Inside a solenoid valve, a steel plunger 7.2 mm across and 17.5 mm long moves 0.5 mm between two raised seats and must close each in turn, airtight at up to 8 bar. The seats are 17.8 mm apart. One has a 1.4 mm rim; the other's rim is 1.6 mm and widens to 2 mm within 0.1 mm. Only 1.4 N of spring force closes the first, and a few newtons of magnet pull the second. The plunger's steel end must still touch the magnet's core, and the plunger may be bored to suit the sealing piece. It works in oil-free air at -10 to 50 °C, with 20,000 plungers made a year.

With so little force the sealing face must be soft, so it is nitrile rubber. It is vulcanised directly into the bored plunger, flush with both steel ends. Glued discs would be two loose pieces to place for each plunger.

The travel settles the bite: 17.8 − 17.5 = 0.3 mm of free gap, so 0.5 mm of movement presses each seat 0.1 mm into the rubber. At the core, the steel end then limits the squeeze; at the first seat only the light spring presses.

Each pad is 2.5 mm across, which leaves 0.25 mm around the wider seat, and 1.5 mm thick, so the bite is 7% of it. A 1.5 mm stem runs through the plunger and ties the pads together. Neither can be pulled out, even if the bond to the steel fails, and the mould fills both from one charge.

The model, in build123d:

```python
"""Seat pad. Both pads and the stem that ties them, vulcanised into the plunger flush with its faces."""

from build123d import *

PLUNGER_L = 17.5
PAD = 2.5
PAD_T = 1.5
PAD_STEM = 1.5
PAD_LINE = [(PAD, 0), (PAD, PAD_T), (PAD_STEM, PAD_T), (PAD_STEM, PLUNGER_L - PAD_T), (PAD, PLUNGER_L - PAD_T), (PAD, PLUNGER_L)]


def spin(line, mode=Mode.ADD, on=Plane.XY, ring=False):
    """Revolves (diameter, z) points, closed to the axis unless they are a ring's section."""
    line = line if ring else [(0, line[0][1]), *line, (0, line[-1][1])]
    with BuildSketch(Plane(on.origin, on.x_dir, -on.y_dir)) as section:
        Polygon(*dict.fromkeys((d / 2, z) for d, z in line), align=None)
    revolve(section.sketch, Axis(on.origin, on.z_dir), mode=mode)


with BuildPart() as pad:
    spin(PAD_LINE)

result = pad.part
```
